Carton dust settles on an 8 mm guide shaft, and this part keeps it from the rollers at each end of a carriage, while it leaves a film of oil. Take the shaft's centre as datum. The shaft is set in a rail whose flank is 1.4 mm out from that centre, so only its outer side is open. The carriage offers a recess 2.5 mm deep, from 3 to 12.2 mm out and from 6.1 to 18.5 mm up, closed by a flat cap that also reaches down to 8.5 mm below the shaft. Nearer than 3 mm out, the roof is only 17.5 mm up. The carriage runs at 1 m/s and adds little drag if it can. It is a wear part, and 2,400 are used a year.

Felt holds oil and follows the shaft without scoring it, and a steel-rule die cuts it from strip in one stroke.

It is a strip 10 mm wide and 25 mm high, from 2 to 12 mm out, so it clears the rail's flank by 0.6 mm. It reaches from 7.5 mm below the shaft's centre to 17.5 mm above. The upper end sits in the recess. At 3 mm thick in 2.5 mm of depth, the cap squeezes it by 0.5 mm and holds it with no fastener of its own.

The edge facing the shaft has a round bite of 3.8 mm radius against the shaft's 4 mm. The 0.2 mm of interference keeps the felt in contact as it wears, and is small enough to add little drag. Both faces are alike, so the same piece turns over to serve the other side.

CAD program (build123d, mm):

```python
"""Wiper. Oiled felt; its origin is the middle of the guide shaft.

It is drawn lying flat: X runs out from the rail, Y up and Z along the shaft. Sizes named X and Z count from the rail's middle and underside.
"""

from build123d import *

EDGE = 0.5  # radius of the corners
GUIDE_D, GUIDE_X, GUIDE_Z = 8, 19, 44.5
WIPER_T = 3
WIPER_X = (21, 31)
WIPER_Z = (37, 62)
WIPER_GRIP = 0.2

with BuildPart() as wiper:
    with BuildSketch():
        with Locations((WIPER_X[0] - GUIDE_X, WIPER_Z[0] - GUIDE_Z)):
            RectangleRounded(WIPER_X[1] - WIPER_X[0], WIPER_Z[1] - WIPER_Z[0], EDGE, align=(Align.MIN, Align.MIN))
        Circle(GUIDE_D / 2 - WIPER_GRIP, mode=Mode.SUBTRACT)
    extrude(amount=WIPER_T)

result = wiper.part
```
